Two cross shafts synchronise the levers of a robot's lift, so 300 are needed a year. Each turns through about 45° between two plates whose inner faces are 280 mm apart, on fixed 22 mm stubs that reach in from both ends. The bushes on the stubs are 25 mm outside and 20 mm long, with a 1.5 mm flange, and must keep 0.6 mm of play to each plate. From mid-length, 12 mm thick levers are welded on at 118 to 130 mm on both sides. On one of the two shafts a rod pulls crosswise with 5.3 kN at 77 mm. With a shelf loaded off centre, up to 390 N·m then passes to the far lever.

Torque, bending and bushes inside both ends all point to a thick tube. I saw it from S355, which welds well to the levers.

It is 40 mm outside with a 24 mm bore. The 390 N·m gives 36 MPa of shear and twists the tube so little that the far lever lags by about 0.3 mm on a 78 mm arm. The rod's pull bends it with about 216 N·m, or 40 MPa.

The length is 275.8 mm: 280 mm less two flanges and two lots of play. At each end a 25 mm seat, 22 mm deep, takes the 20 mm bush and leaves 7.5 mm of wall round it. The 24 mm bore stays untouched between the seats.

Both ends are turned. The seats are reamed in line only after the levers are welded on, as the welds bend the tube and would make the bushes bind.

The part in CadQuery (millimetres):

```python
"""Torque tube."""

import cadquery as cq

WEB_X = 140
END_PLAY = 0.6  # between each bush's flange and its plate, for the scatter of plate and welds
TUBE_D, TUBE_BORE, TUBE_BUSH = 40, 24, (22, 25, 20, 1.5)
LEAD_IN = 0.5
TUBE_HALF = WEB_X - TUBE_BUSH[3] - END_PLAY


def turned(*points):
    """The half section of a round piece about z, from (radius, z) points."""
    return cq.Workplane("XZ").polyline(points).close()


outside, bore, seat, deep = TUBE_D / 2, TUBE_BORE / 2, TUBE_BUSH[1] / 2, TUBE_HALF - TUBE_BUSH[2] - 2
half = [(bore, deep), (seat, deep), (seat, TUBE_HALF - LEAD_IN), (seat + LEAD_IN, TUBE_HALF), (outside - 0.5, TUBE_HALF), (outside, TUBE_HALF - 0.5)]
tube = turned(*half, *[(r, -z) for r, z in reversed(half)]).revolve(360, (0, 0, 0), (0, 1, 0))

result = tube
```
